A fuse link hangs in a switch lid by its grip lugs and must stay there however the lid is held, until a finger pressed on the lid's front lets it slide out upward. Taking as datum the axis of a bearing seat in the lid, 15.2 mm long and 3.1 mm wide, the lid's front lies 4.9 mm before it, and from 2 mm below the axis upward it slopes outward by 1 mm in 10; the seat's floor lies 1.5 mm behind, and below the bearing it is 8.6 mm wide and ends, open, 4.7 mm below the axis, with a slot 3.8 mm wide through it from 1 mm below the axis to that open end; the upper lug's head must not pass a line 5.5 mm below the axis, and its front edge lies 3.1 to 4.1 mm behind the axis, depending on the link. A 4 mm coil spring, 10 mm long as fitted, stands 5 mm above the axis on a seat 8.1 mm behind it, and a plate 1.5 mm in front closes the seat except for an opening 10.4 mm wide, centred 3.5 mm above the axis; 60,000 are needed a year, close to live lugs.

Pressing inward has to lift something outward, so the catch is a rocker: button above the axle, tooth below it. One moulding does both. It is flame-retardant glass-filled polyamide, because it sits next to a lug that can be live.

The tooth reaches 5 mm behind the axis and so stands 0.9 to 1.9 mm deep behind the lug's head. Its lower face is nearly square and holds the link. Its upper face is a ramp, so a new link lifts the tooth and clicks in by itself.

A 22 degree turn raises the tooth until it clears the highest head by 0.3 mm. The underside of the button slopes by the same 22 degrees, so at full press it lands flat on the seat's floor.

The axle is 2.8 mm thick and 14.8 mm long, and turns freely in its seat. The 10 mm button stands about 0.5 mm proud of the lid's sloping face at its middle, where a finger finds it. A 4.4 mm pocket under it keeps the spring in place.

The model, in FreeCAD:

```python
"""Fuse catch, at rest: x runs along the axle, y up the lid and z out through its front.
The axle's axis, the brief's datum, lies at y = 32, z = 75.1."""

from math import radians, tan
import FreeCAD as App
import Part
from FreeCAD import Vector

DRAFT = 0.6
LID_H = 80
BUTTON_Y = 35.5
BUTTON_D = 10
AXLE_Y = 32
AXLE_Z = 75.1
AXLE_D = 2.8
AXLE_L = 14.8
CATCH_Z = 73.6
CATCH_TURN = 22
TOOTH_Y = 26.5
TOOTH_Z = 70.1
TOOTH_W = 3
COIL_Y = 37
COIL_Z = 67
COIL_D = 4
COIL_L = 10


def boss(d, start, end, y, draft=DRAFT):
    """An upright round boss from start to end, narrowing by the draft."""
    height = end - start
    return Part.makeCone(d / 2, d / 2 - height * tan(radians(draft)), height, Vector(0, y, start))


def prism(points, start, end):
    """A polygon of (y, z) points, extruded along x from start to end."""
    corners = [Vector(start, y, z) for y, z in points]
    outline = Part.makePolygon(corners + corners[:1])
    return Part.Face(outline).extrude(Vector(end - start, 0, 0))


def catch_heel(y):
    """The height of the button's sloping underside, which lands flat on its seat when pressed."""
    return CATCH_Z + (y - AXLE_Y - 0.3) * tan(radians(CATCH_TURN))


root, end = BUTTON_Y - BUTTON_D / 2, BUTTON_Y + BUTTON_D
button = boss(BUTTON_D, CATCH_Z, LID_H - 0.5, BUTTON_Y)
crown = boss(BUTTON_D - 0.2, LID_H - 0.5, LID_H + 1, BUTTON_Y, draft=45)

# Arm, tooth with a ramp for the incoming lug, axle and spring seat
arm = prism([(TOOTH_Y, CATCH_Z), (AXLE_Y, CATCH_Z), (AXLE_Y, AXLE_Z + 1), (root, AXLE_Z + 0.8), (TOOTH_Y, CATCH_Z + 0.8)], -4, 4)
tooth = prism([(TOOTH_Y, CATCH_Z), (TOOTH_Y + 0.04, TOOTH_Z), (TOOTH_Y + 0.6, TOOTH_Z), (root, CATCH_Z)], -TOOTH_W / 2, TOOTH_W / 2)
axle = Part.makeCylinder(AXLE_D / 2, AXLE_L, Vector(-AXLE_L / 2, AXLE_Y, AXLE_Z), Vector(1, 0, 0))
heel = prism([(AXLE_Y + 0.3, CATCH_Z), (end, CATCH_Z), (end, catch_heel(end))], -BUTTON_D, BUTTON_D)
seat = boss(COIL_D + 0.4, CATCH_Z, COIL_Z + COIL_L, COIL_Y)

catch = button.multiFuse([crown, arm, tooth, axle]).removeSplitter()
catch = catch.cut(heel).cut(seat).removeSplitter()

result = catch
Part.show(result)
```
